On a small boat winch, four a year, something must keep the drum at its distance from the bearing that carries one end of its 30 mm shaft. The drum's side plate, which is welded to the shaft, and the face of the bearing's inner ring are 52.1 mm apart, the ring is 39.7 mm across, and the shaft passes through a 46 mm wide slot in the winch's cheek between them. The part turns with the shaft in salt spray and takes up to 1 kN along it when the boat heels.

A sleeve over the shaft fills the gap and presses evenly on both faces, once the weld at the side plate is flush. Tube of 35 mm outside diameter and 2 mm wall has a 31 mm bore, so it slides over the shaft with 1 mm to spare. Its outside stays within the bearing's inner ring and can't rub on the seal or housing. It also leaves 5.5 mm on each side in the cheek's slot.

The sleeve has only 0.5 mm of room round the shaft, and a 3 mm fillet weld there would hold it about 2.5 mm off the side plate. Hollowing out the sleeve's end wouldn't help, as the fillet would be 36 mm across and the sleeve is only 35 mm. So the side plate's designer is asked to bevel the plate's bore on this side, 3 mm deep at 45 degrees, and to have the weld laid in the bevel and ground flush with the plate. The sleeve's end stays plain and square to suit.

The wall's section is 207 mm², so 1 kN gives only 5 N/mm². Thinner tube would carry the load too, but would have a narrower face to seat on.

Stainless 316 resists the spray. The tube is a stock size, so the only work is to saw it square to 52.1 mm and deburr it. That length sets how far the drum, and the shaft with it, stands from the bearing.

CAD program (FreeCAD, mm):

```python
"""Winch spacer. It keeps the drum off its bearing; a clamp collar on the shaft, beyond the bearing, keeps the drum from moving away."""

import FreeCAD as App
import Part
from FreeCAD import Vector

UCF206_MIDDLE = 18
UCF206_SHORT = 15.9
LIFT_PLATE_T = 12
DRUM_W = 214
DRUM_T = 5
WINCH_CHEEK_Y = 150
WINCH_SPACER = (35, 2)


def pipe(d, wall, length):
    """Sawn tube along z from 0."""
    outside = Part.makeCylinder(d / 2, length)
    bore = Part.makeCylinder(d / 2 - wall, length + 2, Vector(0, 0, -1))
    return outside.cut(bore)


WINCH_FACE = WINCH_CHEEK_Y + LIFT_PLATE_T
WINCH_RING_Z = WINCH_FACE + UCF206_MIDDLE - UCF206_SHORT
WINCH_SPACER_L = round(WINCH_RING_Z - DRUM_W / 2 - DRUM_T, 1)

result = pipe(*WINCH_SPACER, WINCH_SPACER_L)
Part.show(result)
```
